A rack with feeder controls stands on two supports above a table, and this is one of them. The table's top is the datum. The rack's underside must be 228 mm above it, level with the other support. An M6 countersunk screw comes up through the table, and an M6 cap screw comes down through the rack, both on the support's axis. The rack and its devices weigh about 4 kg. An operator who presses the keys, 293 mm above the table, may add a sideways push of 50 N, square to the line through both supports. The farthest keys lie 141 mm beyond the other support, which stands 103 mm from this one, so the rack acts as a lever and puts up to 50 × 141 / 103 = 68 N on this support. It stands in plain view in plant dust and is wiped down. Quantity: 40 a year.

Both fixings lie on one axis, so a piece of round bar is the simplest form. The lathe faces it to 228 mm and taps M6, 15 mm deep, in each end. Square ends matter most, since they keep the rack level.

A 14 mm bar leaves 4 mm of metal round the threads. The sideways share of 68 N, taken at the height of the keys, gives 68 × 293 = 19,900 N mm at the foot. With a section modulus of 269 mm³ the bar sees 74 MPa, well under the 200 MPa or so at which stainless steel 304 yields, so a thicker one gains little. Stainless steel 304 needs no paint and stands wiping.

The part in build123d (millimetres):

```python
"""Rack rod."""

from build123d import *

X, Y, Z = Vector(1, 0, 0), Vector(0, 1, 0), Vector(0, 0, 1)
CUT = Mode.SUBTRACT


def at(x=0, y=0, z=0, up=Z, along=None):
    """A place whose own z points up and whose own x points along."""
    return Location(Plane((x, y, z), x_dir=along if along is not None else Y if abs(up.X) > 0.9 else X, z_dir=up))


PITCH = {3: 0.5, 4: 0.7, 5: 0.8, 6: 1, 8: 1.25}
CORE = {3: 2.5, 4: 3.3, 5: 4.2, 6: 5, 8: 6.8}
PLATE_T = 12
TABLE_Z = 785
RACK_Z = 1025


def rods(starts, d, length, way=Z, mode=Mode.ADD):
    with Locations(*[at(*start, way) for start in starts]):
        Cylinder(d / 2, length, align=(Align.CENTER, Align.CENTER, Align.MIN), mode=mode)


def drill(mouths, d, depth, way=-Z):
    rods(mouths, d, depth, way, CUT)


def tap(mouths, size, depth, way=-Z):
    """Blind tapped holes; the drill goes three pitches deeper."""
    drill(mouths, size, depth, way)
    drill(mouths, CORE[size], depth + 3 * PITCH[size], way)


def pillar(d, height, foot, head):
    """A length of round bar, tapped at both ends."""
    rods([(0, 0, 0)], d, height)
    tap([(0, 0, 0)], foot, 2.5 * foot, Z)
    tap([(0, 0, height)], head, 2.5 * head)


with BuildPart() as part:
    pillar(14, RACK_Z - PLATE_T - TABLE_Z, 6, 6)

result = part.part
```
